Where a robot's arm is screwed to its drive, ten screws clamp an iron hub against the output shaft. This piece lies under their heads and also lines the hub up with the shaft.

Interfaces, measured from the hub's clamping face toward the shaft:
- hub: 43 mm thick, 40 mm centre bore, ten 17.5 mm holes on a 100 mm circle, clamping face in a pocket 128 mm across;
- output shaft: starts at 43 mm, with a 40 mm bore 12 mm deep;
- screws: M16, heads 24 mm wide, 120 kN each.

The joint passes up to 5,000 N m by friction and must not lose its preload. It is dry inside the arm, but dust gets in. Two go into each robot, 1,200 a year.

A 24 mm head over a 17.5 mm hole has only 212 mm² of bearing area. At 120 kN that is 566 MPa, too much to trust to an iron hub if the preload has to stay. A steel plate 6 mm thick spreads the loads over a ring about 30 mm wide, some 660 mm² for each screw, which brings the iron down to roughly 180 MPa. C45 bears the head's pressure itself.

One plate for all ten screws is easier to fit than ten loose washers, and it can carry a spigot. This one is 39.96 mm across and 53 mm long: it passes through the hub's 43 mm and goes 10 mm into the shaft's bore. It has 0.04 mm of play in each of the two bores, so it centres the arm with 0.08 mm of play in all while the screws are started.

The plate is 126 mm wide, inside the 128 mm pocket. The piece is round throughout, so it is turned, bored 25 mm through the middle, drilled, and blackened against rust.

The model, in build123d:

```python
"""Hub washer. Its z runs toward the shaft, from the robot's middle plane; the hub's clamping face lies at z = 80."""

import math
from collections import namedtuple
from build123d import *

STOCK = 3  # on the machined faces of castings
LEAD_IN = 0.6
SLIP = 0.04
PITCH = {3: 0.5, 4: 0.7, 5: 0.8, 6: 1, 8: 1.25, 10: 1.5, 12: 1.75, 16: 2, 20: 2.5}
Cut = namedtuple("Cut", "kind name way level spots d depth pitch swing broken", defaults=(0, 0, 0, 0, False))
Turned = namedtuple("Turned", "start outer bore", defaults=((),))


def polar(radius, angle, about=(0, 0)):
    return about[0] + radius * math.cos(math.radians(angle)), about[1] + radius * math.sin(math.radians(angle))


def circle_of(count, diameter, first=0, about=(0, 0)):
    return [polar(diameter / 2, first + 360 * k / count, about) for k in range(count)]


def heading(a, b):
    return math.degrees(math.atan2(b[1] - a[1], b[0] - a[0]))


HUB_BOLTS = circle_of(10, 100)
HUB_SEAT = 80  # z of the hub's clamping face, on which the plate bears
HUB_WASHER = Turned(HUB_SEAT - 6, [(126, HUB_SEAT), (40 - SLIP, 133)], [(25, 133)])
HUB_WASHER_HOLES = Cut("drill", "hub screws", "-Z", HUB_WASHER.start, HUB_BOLTS, 17.5, 7)
WAYS = {sign + name: axis.direction * (1 if sign == "+" else -1) for sign in "+-" for name, axis in zip("XYZ", (Axis.X, Axis.Y, Axis.Z))}


def plane(axis, level):
    """The sketch plane across an axis: its u and v are the other two coordinates, in order."""
    return {"X": Plane.YZ.offset(level), "Y": Plane.XZ.offset(-level), "Z": Plane.XY.offset(level)}[axis]


def mouths(cut):
    """A place at the mouth of each of a feature's holes, with z pointing out."""
    return [Rot(0, -cut.swing, 0) * Plane(plane(cut.way[1], cut.level).from_local_coords(spot[:2]), z_dir=WAYS[cut.way]).location for spot in cut.spots]


def outline(corners):
    """The face inside a belt drawn anticlockwise round circles (u, v, radius)."""
    if len(corners) == 1:
        return Face(Wire.make_circle(corners[0][2], Plane((*corners[0][:2], 0))))
    pairs = list(zip(corners, corners[1:] + corners))
    normals = [heading(a, b) - math.degrees(math.acos((a[2] - b[2]) / math.dist(a[:2], b[:2]))) for a, b in pairs]
    edges = []
    for (a, b), before, after in zip(pairs, normals[-1:] + normals, normals):
        turn = (after - before) % 360 - 360 * (a[2] < 0)
        edges.append(Edge.make_three_point_arc(*(polar(a[2], before + turn * k / 2, a) for k in range(3))))
        edges.append(Edge.make_line(polar(a[2], after, a), polar(b[2], after, b)))
    return Face(Wire(edges))


def prism(corners, axis, start, end):
    return Solid.extrude(plane(axis, start) * outline(corners), WAYS["+" + axis] * (end - start))


def contour(start, steps):
    points, z = [], start
    for *diameters, end in steps:
        points += [(diameters[0] / 2, z), (diameters[-1] / 2, end)]
        z = end
    return points


def half_section(piece, lead_in=LEAD_IN):
    """A turned piece's outline as (radius, z), with a lead-in on every square outer corner."""
    outer, bore = contour(piece.start, piece.outer), contour(piece.start, piece.bore)
    if not bore or bore[-1][1] < outer[-1][1]:
        bore += [(0, bore[-1][1] if bore else piece.start), (0, outer[-1][1])]
    ring = [Vector(p) for p in outer + bore[::-1]]
    ring = [p for p, q in zip(ring, ring[1:] + ring) if (p - q).length > 1e-6]
    points = []
    for a, p, b in zip(ring[-1:] + ring, ring, ring[1:] + ring):
        arrive, leave, shortest = (p - a).normalized(), (b - p).normalized(), min((p - a).length, (b - p).length)
        size = min(lead_in, 0.3 * shortest)
        points += [p - arrive * size, p + leave * size] if p.X and size > 0.25 and arrive.cross(leave).Z > 0.999 else [p]
    return [(p.X, p.Y) for p in points]


def turned(piece, lead_in=LEAD_IN):
    return Face(Wire.make_polygon([(r, 0, z) for r, z in half_section(piece, lead_in)])).rotate(Axis.Z, 97)


def pilot_hole(cut):
    """Diameter and depth of the drilled hole under a thread or a reamed hole."""
    pitch = cut.pitch or PITCH.get(cut.d)
    return (round(cut.d - pitch, 1), cut.depth + 2.5 * pitch) if cut.kind == "tap" else (cut.d - 0.15 - 0.1 * (cut.d > 13), cut.depth + 0.6) if cut.kind == "ream" else (cut.d, cut.depth)


def machine(*cuts):
    """Takes faces, seats and holes off the piece in hand."""
    tools = []
    for cut in cuts:
        r, deep = cut.d / 2, -cut.depth
        if cut.kind == "face":
            tools.append(prism(cut.spots, cut.way[1], cut.level, cut.level + (cut.depth or 2 * STOCK) * (1 if cut.way[0] == "+" else -1)))
            continue
        if cut.kind == "rim":
            points = [(r - 2 * LEAD_IN, LEAD_IN), (r, -LEAD_IN), (r, deep), (r + 40, deep), (r + 40, LEAD_IN)]
        elif cut.kind == "seat":
            points = [(0, 0.5), (r + LEAD_IN, 0.5), (r + LEAD_IN, 0), (r, -LEAD_IN), (r, deep), (0, deep)]
        elif cut.kind in ("tap", "ream"):
            core, depth = pilot_hole(cut)
            points = [(0, 0.5), (r, 0.5), *([(r, deep), (core / 2, deep)] if cut.kind == "tap" else [(r, -depth)]), (core / 2, -depth), (0, -depth - (0.3 if core > 20 else 0.18) * core)]
        else:
            points = [(0, 0.5), (r, 0.5), (r, deep), (0, deep)]
        if cut.broken:
            points[1:2] = [(r + LEAD_IN + 0.5, 0.5), (r, -LEAD_IN)]
        tool = Solid.revolve(Face(Wire.make_polygon([(0.6 * u, 0.8 * u, z) for u, z in points])), 360, Axis.Z)
        tools += [tool.moved(place) for place in mouths(cut)]
    add(tools, clean=False, mode=Mode.SUBTRACT)


def make_turned(piece, *cuts):
    with BuildPart() as part:
        revolve(turned(piece), Axis.Z)
        if cuts:
            machine(*cuts)
    return part.part


result = make_turned(HUB_WASHER, HUB_WASHER_HOLES)
```
